A thin brass tube, 34 mm outside and 32 mm inside, needs a screw thread at its rear end so that the cap of an ear syringe can be taken off by hand. The cap has an M37 x 1 internal thread, which runs from 2 to 8 mm ahead of its flat seat; the seat must lie 1.5 mm behind the tube's end, square to the tube. A piston with soft leather lips, 32.7 mm across, is pushed in through this mouth, and the tube's own lead-in opens to 32.6 mm. The cap pulls rearward with up to 100 N. The joint to the tube is permanent and sees hand-warm water. 1,200 a year are needed.

The tube's wall is too thin to thread, so a ring carries the thread outside it. It is free-cutting brass, bored, threaded and parted in one chucking, which keeps seat, lip and thread square to each other.

The 34.1 mm bore leaves 0.05 mm a side for soft solder. A 1.5 mm inward lip sits on the tube's end and puts the cap's seat in its place without a jig. The lip's bore tapers from 34 to 32.5 mm, so the mouth has 0.65 mm a side over the leather and gathers it.

The band is 7 mm long, which leaves a 5.5 mm lap: 100 / (π x 34 x 5.5) = 0.17 MPa on the solder. Chamfers of 0.6 mm at both thread ends help the cap to start.

The model, in CadQuery:

```python
"""Thread band."""

import cadquery as cq

barrel_d = 34
solder_gap = 0.05
seat_d = barrel_d + 2 * solder_gap
band_d = 37
band_l = 7
band_lead = 0.6
lip_t, lip_bore, lip_mouth = 1.5, 32.5, 34  # the band's lip sits on the tube's end and gathers the piston's leather
edge = 0.2  # broken edges

band = (
    cq.Workplane("XZ")
    .polyline([
        (seat_d / 2 + edge, -band_l),
        (band_d / 2 - band_lead, -band_l),
        (band_d / 2, band_lead - band_l),
        (band_d / 2, -band_lead),
        (band_d / 2 - band_lead, 0),
        (lip_mouth / 2, 0),
        (lip_bore / 2, edge - lip_t),
        (lip_bore / 2, -lip_t),
        (seat_d / 2, -lip_t),
        (seat_d / 2, edge - band_l),
    ])
    .close()
    .revolve(360, (0, 0, 0), (0, 1, 0))
)

result = band
```
